Background: a disc brake caliper sits in a U-shaped sheet bracket, which two M8 x 20 button screws hold to a mounting plate. The screws come from outside, and nobody can get a spanner into the U once the caliper is there. Something inside must take their threads. Three per machine, 360 a year.

From the inner face of the U's web:
- The screws pass 8 mm of plate and 3 mm of web. They are 40 apart, on the web's centreline.
- The caliper's back is 9.5 away.
- The U is 41.1 high inside, with 3 mm corner radii, and 72 wide.
- The plate has slots, so the caliper is shifted to centre it on its disc before the screws are tightened.
- Braking loads the joint with about 430 N sideways, acting 51 mm in from the web.
- Indoors, oil mist.

Two loose nuts would spin. One bar with both threads can't turn, because each screw holds it for the other, so the caliper can be shifted and clamped from outside alone.

The thickness is the tight size. 8 mm gives the M8 threads one diameter of engagement and leaves 1.5 mm to the caliper. The screws' 20 mm less 11 mm of sheet leaves 9 mm, so their tips stand 1 mm proud and still clear the caliper by 0.5 mm.

At 60 x 20 the bar fits freely in the U and stays clear of its corner radii. There are 10 mm from each thread's centre to the ends and to the long edges. Its own corners are rounded by 3 mm.

430 N is little for two M8 screws, so mild steel S235 does. The bar is laser-cut, tapped right through and zinc-plated against rust.

The model, in CadQuery:

```python
"""Nut bar. Its face at z = 8 lies against the U's web; the face at z = 0 looks toward the caliper."""

import cadquery as cq

CLEVIS_SCREW_Y = 20
NUT_BAR_L = 60
NUT_BAR_W = 20
NUT_BAR_T = 8

NUT_BAR_TAPS = [(s * CLEVIS_SCREW_Y, 0) for s in (-1, 1)]

result = (
    cq.Workplane("XY")
    .box(NUT_BAR_L, NUT_BAR_W, NUT_BAR_T, centered=(True, True, False))
    .edges("|Z")
    .fillet(3)
    .faces(">Z")
    .workplane(origin=(0, 0, NUT_BAR_T))
    .pushPoints(NUT_BAR_TAPS)
    .hole(8)  # threads at their major diameter
)
```
